- Forty a year, each on a small gearmotor. Together with a rubber ring, the wheel drags a 0.8 mm line along and slips when the line is tight.
- Datum: the motor's mounting face. The shaft is 3 mm across, 2.5 mm over its flat, and ends at 10 mm; the flat starts at 2 mm.
- The line runs in a plane 6.8 mm from the datum. Its near side lies 9.0 mm from the shaft's axis, and the rubber should be pressed in by 0.5 mm there. The motor's bracket slides in slots, 0.8 mm either way, to set this.
- The rubber is a bought O-ring, 14 × 2 mm, 50 Shore A.
- Screw heads beside the shaft, 3.2 mm across and 4.5 mm off its axis, reach 3.3 mm from the datum.
- Drag 2 N at about 45 rpm, both ways; motor stall 0.2 N m.
- It must find its place along the shaft without a gauge.

To press in by 0.5 mm, the rubber must reach a radius of 9.5 mm. I stretch the 14 mm O-ring on a groove floor of 15 mm, which thins its cord to 2 × √(16 / 17) = 1.94 mm and makes it 18.9 mm outside. That presses in by only 0.44 mm, so the bracket is set 0.06 mm nearer the line. The wheel is 16.5 mm across, so the ring stands 1.2 mm proud and only rubber touches the line.

Powder-printed nylon gives a D-shaped bore without broaching. The flat carries the torque. Printed bores scatter by about 0.2 mm either way, so a plain bore 0.09 mm under the shaft's size could come out anywhere from 0.11 mm loose to 0.29 mm tight, and the tightest would stretch by a tenth, which can split the hub. The round part is therefore 3.6 mm across and clears the shaft, and four ribs, 0.5 mm wide, reach in to grip it. They stand 0.3 mm under the shaft's size, so they come out 0.1 to 0.5 mm tight, and they crush before the hub gives.

A rib yields at about 0.5 × 5.5 mm × 48 MPa = 132 N. On the hub's wall, 2.2 mm thick and 6 mm long, four such pushes make 9 MPa of pull and 0.3 × 132 × 2.9 / 4.84 = 24 MPa of bending, a third more on the inside of so tight a curve. That is 41 MPa, under the nylon's 48, without counting the web. In the tightest prints the ribs also come out 0.2 mm wider and push 0.7 / 0.5 = 1.4 times as hard. That would be 57 MPa on the hub's wall alone, so there the hub relies on the web, which ties it to the rim. A wheel that goes on hard is looked over for cracks at the hub.

The flat has 0.1 mm of play, which the scatter makes 0 to 0.2 mm. Should the ribs slip, it takes over within 11°. A wheel that still slides on freely is fixed with a drop of epoxy. One that can't be pushed on by hand is first eased with a needle file, on the ribs only.

The bore is blind. Its floor meets the shaft's end at 10 mm, which puts the groove at 6.8 mm every time. A 1.6 mm vent lets the air out, and a cone at the mouth starts the shaft.

The rim is 4.4 mm wide and clears the screw heads by 1.3 mm. Both faces are dished by 1 mm round an 8 mm hub. Toward the motor the hub stands 0.6 mm beyond the rim, and clears the screw heads by 0.7 mm.

The model, in CadQuery:

```python
"""Tension wheel. The flat carries its torque, and four ribs hold it on the shaft. It is pressed on until the shaft meets the floor of its bore, which puts the rubber ring in the line's plane.
Its origin is the middle of the groove, 6.8 mm from the motor's mounting face; z points away from the motor."""

import cadquery as cq

LEAD_IN = 0.4
WHEEL_D, WHEEL_W, WHEEL_HUB_D, WHEEL_HUB_W, WHEEL_DISH_D, WHEEL_DISH = 16.5, 4.4, 8, 5.6, 12.5, 1
TYRE_BORE, TYRE_CORD = 15, 2
MOTOR_Y = 6.8
WHEEL_BORE, FLAT_PLAY = 3.6, 0.1
RIB_W, RIB_PRESS, RIB_ANGLES = 0.5, 0.15, (70, 110, 250, 290)  # the press is on each side, and outdoes the print's scatter of 0.1
WHEEL_END_T = 0.8
WHEEL_VENT = 1.6
SHAFT_D = 3
SHAFT_FLAT = 2.5
SHAFT_L = 10


def ribbed_bore():
    """A D that clears the shaft, with ribs that crush on the shaft's round part."""
    flat = (
        cq.Workplane("XY")
        .box(WHEEL_BORE, WHEEL_BORE, SHAFT_L, centered=(False, True, False))
        .translate((SHAFT_FLAT - SHAFT_D / 2 + FLAT_PLAY, 0, 0))
    )
    rib = (
        cq.Workplane("XY")
        .box(WHEEL_BORE, RIB_W, SHAFT_L, centered=(False, True, False))
        .translate((SHAFT_D / 2 - RIB_PRESS, 0, 0))
    )
    section = cq.Workplane("XY").circle(WHEEL_BORE / 2).extrude(SHAFT_L).cut(flat)
    for angle in RIB_ANGLES:
        section = section.cut(rib.rotate((0, 0, 0), (0, 0, 1), angle))
    return section


floor = SHAFT_L - MOTOR_Y
bore = ribbed_bore().translate((0, 0, floor - SHAFT_L))
groove = (
    cq.Workplane("XZ")
    .moveTo((TYRE_BORE + TYRE_CORD) / 2, 0)
    .circle(TYRE_CORD / 2)
    .revolve(360, (0, 0, 0), (0, 1, 0))
)
hub = (
    cq.Workplane("XY", origin=(0, 0, -WHEEL_HUB_W / 2))
    .circle(WHEEL_HUB_D / 2)
    .extrude(WHEEL_HUB_W / 2 + floor + WHEEL_END_T)
)
lead_in = cq.Solid.makeCone(
    SHAFT_D / 2 + LEAD_IN, SHAFT_FLAT - SHAFT_D / 2 - 0.1, 1, pnt=cq.Vector(0, 0, -WHEEL_HUB_W / 2)
)
vent = cq.Workplane("XY").circle(WHEEL_VENT / 2).extrude(floor + WHEEL_END_T)

result = (
    cq.Workplane("XY")
    .circle(WHEEL_D / 2)
    .extrude(WHEEL_W / 2, both=True)
    .faces(">Z").workplane().circle(WHEEL_DISH_D / 2).cutBlind(-WHEEL_DISH)
    .faces("<Z").workplane().circle(WHEEL_DISH_D / 2).cutBlind(-WHEEL_DISH)
    .cut(groove)
    .union(hub)
    .cut(lead_in)
    .cut(bore)
    .cut(vent)
)
```
